- The part sits on top of a short mast on a drone and carries a satellite positioning antenna, for which it is also the ground plane.
- Datum: the mast's shoulder, 16 mm across. Above it a spigot of 9.9 mm rises 5 mm, with a 4.5 mm bore for the antenna's lead.
- The antenna has a round base of 29 mm and an 18 mm square patch. Its lead leaves downward at the centre.
- A plastic cap, 37 mm outside with a 32.4 mm bore, covers the antenna and needs a seat and a rim to be bonded to.
- Outdoors in drizzle and sun, with no load but wind.
- 100 are made a year.

A ground plane has to be metal and wider than its antenna. The mast, the cap and the antenna's base are circular, so I turn the dish from 6061-T6 bar, complete in one set-up, then tumble and anodise it.

From the mast's 16 mm it flares to 37.5 mm within 2.5 mm of height, which avoids a heavy block under the rim. The rim gives the 37 mm cap its seat. A 32 mm boss, 2 mm high, centres the cap with 0.4 mm of play for glue.

The 10 mm bore fits the mast's spigot with a 0.1 mm glue gap on the diameter. The spigot ends 2 mm below the top of the boss. This leaves a small well in which the lead can bend from the antenna into the mast.

The model, in build123d:

```python
"""Antenna dish. The antenna's ground plane."""

from build123d import *

LEAD = 0.4  # lead-in chamfers
MAST_D = 16
DISH_D, DISH_H, DISH_RIM_D, DISH_BORE, DISH_BOSS = 37.5, 5, 32, 10, 2


def figure(points, plane=Plane.XY, radius=0.0):
    """A sketch through corners (u, v) or (u, v, radius)."""
    with BuildSketch(plane) as sketch:
        Polygon(*[p[:2] for p in points], align=None)
        for u, v, *r in points:
            if r or radius:
                fillet(sketch.vertices().sort_by_distance((u, v, 0))[0], r[0] if r else radius)
    return sketch.sketch


DISH_OUTSIDE = [(0, MAST_D), (DISH_H - 2.5, DISH_D), (DISH_H, DISH_D), (DISH_H, DISH_RIM_D), (DISH_H + DISH_BOSS - LEAD, DISH_RIM_D), (DISH_H + DISH_BOSS, DISH_RIM_D - 2 * LEAD)]
profile = DISH_OUTSIDE + [(DISH_H + DISH_BOSS, DISH_BORE), (0, DISH_BORE)]
axis = Axis.Z

plane = Plane((0, 0, 0), axis.direction, (1, 0, 0) if axis == Axis.Y else (0, 1, 0))
with BuildPart() as body:
    revolve(figure([(a, d / 2, *r) for a, d, *r in profile], plane), axis)

result = body.part
```
